- Carries payload, batteries and avionics in a drone's pod.
- Datum: front edge on the centre-line; x aft, y starboard, mm.
- Frames butt at x 0 and 645. The pod's inner half width is about 80 at x 0 and 110 from x 277 on.
- A leg yoke supports the underside at x 286 to 328.
- Payload: 4 mm studs at x 62 and 202, y ±40; a 56 mm lens passes at x 132.
- Battery straps, 20 wide, pass at x 257 and 372, y ±79, and on the centre-line at x 418 and 456.
- M3 screws: x 477 and 577 with y −32 and −102; also (575, 16), (479, −6), (573, 78), (481, 52), (466, −89), (364, −103), (471, 70.5), (419, 61.5), (463, 93.5), (423, 86.5).
- Fingers must reach a plug under (472, 26).
- Load: 8 kg at 4 g. Damp; −20 to 45 °C.
- 60 a year.

Eight kilograms at 4 g press on this floor with 8 × 4 × 9.81 = 314 N, spread over its length and carried by frames, yoke and both pod sides. A flat sheet is enough, so I cut it by laser from 3 mm plywood: light, stiff, easy to bond, and every hole comes in the same cut. Varnish keeps the damp out.

The edge follows the pod with a 0.1 mm glue line at the underside. The laser cuts it square, while the pod's sides lean outward by about 0.65 mm per mm of height, so the gap opens to about 2 mm at the upper face. Fill that wedge with thickened epoxy from above, so that the floor also ties the two sides together.

A 104 × 130 mm window clears the lens and leaves 18 mm of wood to the line of the payload's studs. Two more windows, 76 × 50 and 64 × 100 mm, lie under the avionics and only save weight; their 20 mm corners avoid sharp notches. The long strap slots are 26 × 5.4 mm, so a 20 mm strap threads easily. A 40 × 20 mm slot admits a finger to the plug below.

CAD program (build123d, mm):

```python
"""Floor. Carries payload, batteries and avionics

Here x is the station aft of the pod's nose tip: the floor's front edge, the brief's x 0, lies at x 173. The underside is at z 0.
"""

import math
from bisect import bisect
from functools import cache
from build123d import *

POD_WALL = 1.0
GLUE = 0.1
DRAFT = 0.03
POD = [(0, 8, 293, 311, 302, 2.0), (14, 26, 274, 330, 304, 2.0), (50, 52, 250, 361, 311, 2.1), (120, 84, 228, 396, 327, 2.2), (250, 120, 212, 440, 360, 2.3),
       (450, 142, 207, 484, 400, 2.5), (700, 146, 206, 490, 412, 2.5), (1000, 146, 210, 485, 412, 2.5), (1200, 140, 224, 478, 408, 2.4),
       (1400, 118, 256, 458, 396, 2.4), (1610, 76, 304, 438, 378, 2.4)]


def smooth(rows, s):
    """The row at s, on curves that pass through the given rows and never overshoot them."""
    k = min(max(bisect([r[0] for r in rows], s) - 1, 0), len(rows) - 2)
    rate = lambda i: [(v - u) / (rows[i + 1][0] - rows[i][0]) for u, v in zip(rows[i], rows[i + 1])]
    slope = lambda i: rate(0) if i == 0 else rate(i - 1) if i == len(rows) - 1 else [2 * p * q / (p + q) if p * q > 0 else 0 for p, q in zip(rate(i - 1), rate(i))]
    h = rows[k + 1][0] - rows[k][0]
    t = (s - rows[k][0]) / h
    return [(1 + 2 * t) * (1 - t) ** 2 * a + t * (1 - t) ** 2 * h * p + t * t * (3 - 2 * t) * b + t * t * (t - 1) * h * q for a, b, p, q in zip(rows[k], rows[k + 1], slope(k), slope(k + 1))]


def hull(rows):
    """Half of a body's skin: (station, height, distance from the parting) for t from keel to crown."""
    row = cache(lambda s: smooth(rows, s))

    def skin(s, t):
        _, w, z0, z1, mid, n = row(s)
        up, out = -math.cos(math.pi * t), abs(math.sin(math.pi * t))
        r = (abs(up) ** n + out ** n) ** (-1 / n)
        return s, mid + ((z1 - mid) if up > 0 else (mid - z0)) * r * up * (1 - DRAFT * r * out), w * r * out
    skin.chord = None
    return skin


def under(skin, s, t, depth):
    """The point of the section at s that lies depth under the skin."""
    at, tt = s, min(max(t, 0.004), 0.996)
    for _ in range(5 if depth else 1):
        a = [v - u for u, v in zip(skin(at - 0.25, tt), skin(at + 0.25, tt))]
        b = [v - u for u, v in zip(skin(at, tt - 0.003), skin(at, tt + 0.003))]
        n = (a[1] * b[2] - a[2] * b[1], a[2] * b[0] - a[0] * b[2], a[0] * b[1] - a[1] * b[0])
        p = [c - depth * v / math.hypot(*n) for c, v in zip(skin(at, t), n)]
        at += s - p[0]
    return p[1], p[2]


def curve(points):
    return Edge.make_spline([Vector(*p) for p in points], parameters=list(range(len(points))))


def lines(*points):
    return [Edge.make_line(a, b) for a, b in zip(points, points[1:])]


def steps(a, b, count, power=1.0):
    return [a + (b - a) * (k / count) ** power for k in range(count + 1)]


POD_SKIN = hull(POD)


def solve(f, a, b):
    """Where f changes its sign between a and b."""
    for _ in range(24):
        a, b = ((a + b) / 2, b) if f(a) * f((a + b) / 2) > 0 else (a, (a + b) / 2)
    return a


def height(skin, s, x, depth=0.0):
    """A section's distance from the parting at x."""
    return under(skin, s, solve(lambda t: under(skin, s, t, depth)[0] - x, 0, 1), depth)[1]


def plate(outline, thickness):
    with BuildPart() as flat:
        extrude(outline, thickness, dir=(0, 0, 1))
    return flat.part


PLY = 3
FRAME_X = {"Nose frame": 170, "Tank frame": 818, "Front spar frame": 1008, "Rear spar frame": 1059, "Gear frame": 1246}  # front faces
FLOOR_Z, REAR_FLOOR_Z = 263, 346  # undersides
FLOOR_WINDOWS = [(305, 0, 104, 130), (700, -67, 76, 50), (700, 36, 64, 100)]  # round the lens and under the avionics: station, side, length, width
RANGEFINDER = (630, 32)
PAYLOAD_X = 305
DAMPER_GRID = (140, 80)
PACK = (185, 75, 65)
STRAP_X = (430, 545)
BUFFER = (36, 106, 44)
BUFFER_X = 610
STRAP_W = 20
PAD = (170, 3, 55)  # foam between the two packs, so that they can swell
PACK_Y = (PACK[1] + PAD[1]) / 2
STRAP_Y = PACK_Y + PACK[1] / 2 + 2.5
BOARD_AT = (700, -67)
BOARD_HOLES = (100, 70)
UNITS = {"Autopilot": (700, 5, FLOOR_Z, (84, 44, 30)), "Radio modem": (700, 65, FLOOR_Z, (80, 52, 22)),
         "Lift contactor": (588, -96, FLOOR_Z, (90, 28, 30)), "System fuse": (618, 66, FLOOR_Z, (40, 18, 18)), "Avionics fuse": (616, 90, FLOOR_Z, (28, 14, 16)),
         "Ignition box": (1470, 0, REAR_FLOOR_Z, (60, 44, 26))}
LUG_OUT = 6


def grid(a, b):
    return [(i * a / 2, j * b / 2) for i in (-1, 1) for j in (-1, 1)]


def lugs(size):
    """A unit's two screws."""
    return [(k * (size[0] / 2 + LUG_OUT), k * size[1] / 4) for k in (-1, 1)]


def unit_screws(name):
    x, y, _, size = UNITS[name]
    return [(x + dx, y + dy) for dx, dy in lugs(size)]


def unit_holes(z):
    return [at for name in UNITS if UNITS[name][2] == z for at in unit_screws(name)]


def floor_outline(start, end, z):
    edge = [(x, min(height(POD_SKIN, x, z + up, POD_WALL + GLUE) for up in (0, PLY)), 0) for x in steps(start, end, 14)]
    other = [(x, -y, 0) for x, y, _ in edge]
    return Face(Wire([curve(edge), curve(other), *lines(edge[0], other[0]), *lines(edge[-1], other[-1])]))


with BuildSketch() as outline:
    add(floor_outline(FRAME_X["Nose frame"] + PLY, FRAME_X["Tank frame"], FLOOR_Z))
    for x, y, length, width in FLOOR_WINDOWS:
        with Locations((x, y)):
            RectangleRounded(length, width, 20, mode=Mode.SUBTRACT)
    with Locations((PAYLOAD_X, 0)), Locations(*grid(*DAMPER_GRID)):
        Circle(2.25, mode=Mode.SUBTRACT)
    with Locations(*((x, k * STRAP_Y) for x in STRAP_X for k in (-1, 1))):
        SlotOverall(STRAP_W + 6, 5.4, mode=Mode.SUBTRACT)
    with Locations(*((BUFFER_X + k * (BUFFER[0] / 2 + 0.6), 0) for k in (-1, 1))):
        SlotOverall(STRAP_W + 6, 4, rotation=90, mode=Mode.SUBTRACT)
    with Locations(*unit_holes(FLOOR_Z), *((BOARD_AT[0] + x, BOARD_AT[1] + y) for x, y in grid(*BOARD_HOLES))):
        Circle(1.7, mode=Mode.SUBTRACT)
    with Locations((RANGEFINDER[0] + 15, RANGEFINDER[1] - 6)):
        SlotOverall(40, 20, rotation=90, mode=Mode.SUBTRACT)  # for a finger on the rangefinder's plug

result = plate(outline.sketch, PLY)
```
